- Closes the lower end of a pneumatic cylinder and forms the mounting face. That face is the datum; angles start at the adapter plate's dowels.
- The cylinder body is 65 across with a 43 bore, and starts at height 8. The piston, 42.5 across, must land at 11.5; its M5 screw head, 8.5 across, hangs 5 below it.
- On radius 27: plate dowels of 3 at 0 and 180°; M5 screws at 30, 150, 270°; M6 at 102, 222, 342°; M4 threads in the body at 78, 198, 318°; a 3 mm body dowel at 240°.
- On radius 26: air drillings of 2.5 at 60 and 120°, which go on to the plate's 3 x 1 O-rings or are plugged M3. At height 8 the body's own 3 x 1 O-rings, in seats 5.1 across, seal them against a flat face. Air at 120° must also get under the piston.
- Pressure up to 12 bar, 1,742 N in all.
- Yearly need: 500.

A round plate with a spigot is a lathe part. 6061-T6 is light, and clear anodising protects it.

The plate is 8 mm thick. Its 42.96 mm spigot centres it in the bore and carries an O-ring of 1.5 mm cord in a 40.7 mm groove, squeezed to 1.15 mm. The spigot's end face, at 11.5 mm, is the piston's stop.

A well 28 mm across gives room for the piston's screw and lets air act on the piston while it rests. Its floor is 3.8 mm thick, about 20 MPa at 12 bar even without support from the plate.

One cross drilling of 2.5 mm at height 5.3 joins the air at 120° to the well, just above that floor. An M3 plug closes its outer end. The M4 heads sit 4.4 mm deep, so they stay clear of the adapter plate, with 3.6 mm of metal under them.

CAD program (FreeCAD, mm):

```python
"""Base cap."""

import math
import FreeCAD as App
import Part
from FreeCAD import Vector

LOBES = (-30, 90, 210)
VALLEYS = (30, 150, 270)
BODY_D = 65
CAP_H = 8
EDGE = 0.3
CAP_EDGE = 0.6
BOLT_R = 27  # pitch circle 54: M5 screws from above through the body (ISO 273 medium), or M6 from below into its threads
HOLE_SHIFT = 12  # the body's M6 threads and the cap's screws lie so many degrees to either side of the angles in LOBES
MOUNTS = tuple(angle + HOLE_SHIFT for angle in LOBES)
CAP_SCREWS = tuple(angle - HOLE_SHIFT for angle in LOBES)
LOCATORS = (0, 180)  # two holes 3 H8 for ISO 8734 dowels in the adapter plate
LOCATOR_DEPTH = 4
BORE_D = 43  # H7, fine-bored, hard anodised and polished to Ra 0.4
SPIGOT_Z = 11.5  # the piston lands here
CAP_RING_GROOVE = (40.7, 0.5, 2)  # root diameter, from the joint face, wide
CAP_WELL_D = 28
CAP_WELL_Z = 3.8
CAP_SCREW_Z = 4.4
CAP_SCREW_SEAT_D = 8
CAP_DOWEL_AT = 240
SLIDE_PLAY = 0.04
PORTS = {"open": (120, 18), "close": (60, 32.5)}  # M5 side ports in the body: bearing, height; only the bearings are used here
AIRWAY_D = 2.5
AIRWAY_R = 26  # the M3 direct ports in the base lie under these drillings
CROSS_HOLE_Z = 5.3
AIRWAY_SEAT = (5.1, 0.75)
PLUG_THREAD = 4.6
DOWEL_D = 3
DOWEL_SLIP_D = 3.15
CLEAR = {3: 3.4, 4: 4.5, 5: 5.5, 6: 6.6}
REAM_RUN_OUT = 0.7
POINT = 140  # drill point


def turned(outline):
    """A solid of revolution about z from (radius, z) points."""
    points = [Vector(x, 0, z) for x, z in outline]
    face = Part.Face(Part.makePolygon(points + points[:1]))
    return face.revolve(Vector(0, 0, 0), Vector(0, 0, 1), 360)


def reamed(d, depth):
    """A blind reamed hole up from z = 0, with its chamfer and the drill's point."""
    drill_r = round(d - 0.2, 1) / 2
    end = depth + REAM_RUN_OUT
    point = drill_r / math.tan(math.radians(POINT / 2))
    return turned([
        (0, 0), (d / 2 + EDGE, 0), (d / 2, EDGE), (d / 2, depth),
        (drill_r, depth), (drill_r, end), (0, end + point)])


def grooved(r, root, start, width):
    """The four corners of a groove in a turned outline that runs upward at radius r."""
    return [(r, start), (root / 2, start), (root / 2, start + width), (r, start + width)]


def around(shape, angle):
    """A copy of the shape, turned about the cap's axis."""
    return shape.rotated(Vector(0, 0, 0), Vector(0, 0, 1), angle)


def hole(d, depth, r, angle):
    """A round hole up from z = 0."""
    return around(Part.makeCylinder(d / 2, depth, Vector(r, 0, 0)), angle)


r, spigot = BODY_D / 2, (BORE_D - SLIDE_PLAY) / 2
root, start, width = CAP_RING_GROOVE
cap = turned([
    (0, 0), (r - CAP_EDGE, 0), (r, CAP_EDGE), (r, CAP_H), (spigot, CAP_H), *grooved(spigot, root, CAP_H + start, width),
    (spigot, SPIGOT_Z - EDGE), (spigot - EDGE, SPIGOT_Z), (CAP_WELL_D / 2, SPIGOT_Z), (CAP_WELL_D / 2, CAP_WELL_Z), (0, CAP_WELL_Z)])

for angle in CAP_SCREWS:
    cap = cap.cut(hole(CLEAR[4], CAP_H, BOLT_R, angle))
    cap = cap.cut(hole(CAP_SCREW_SEAT_D, CAP_SCREW_Z, BOLT_R, angle))
for angle in VALLEYS:
    cap = cap.cut(hole(CLEAR[5], CAP_H, BOLT_R, angle))
for angle in MOUNTS:
    cap = cap.cut(hole(CLEAR[6], CAP_H, BOLT_R, angle))
for angle in LOCATORS:
    cap = cap.cut(around(reamed(DOWEL_D, LOCATOR_DEPTH).translated(Vector(BOLT_R, 0, 0)), angle))

cap = cap.cut(hole(DOWEL_SLIP_D, CAP_H, BOLT_R, CAP_DOWEL_AT))
mouth = Part.makeCone(DOWEL_SLIP_D / 2, DOWEL_SLIP_D / 2 + EDGE, EDGE, Vector(BOLT_R, 0, CAP_H - EDGE))
cap = cap.cut(around(mouth, CAP_DOWEL_AT))

# M3 direct ports, each with a seat for the adapter plate's O-ring
for angle, _ in PORTS.values():
    cap = cap.cut(hole(AIRWAY_D, CAP_H, AIRWAY_R, angle))
    cap = cap.cut(hole(3, PLUG_THREAD, AIRWAY_R, angle))
    cap = cap.cut(hole(AIRWAY_SEAT[0], AIRWAY_SEAT[1], AIRWAY_R, angle))

# cross drilling that leads the opening air under the piston
outside = Vector(r + 1, 0, CROSS_HOLE_Z)  # starts 1 mm clear of the rim
inward = Vector(-1, 0, 0)
for d, depth in ((AIRWAY_D, r - CAP_WELL_D / 2 + 1), (3, PLUG_THREAD)):
    drilling = Part.makeCylinder(d / 2, depth + 1, outside, inward)
    cap = cap.cut(around(drilling, PORTS["open"][0]))

result = cap.removeSplitter()
Part.show(result)
```
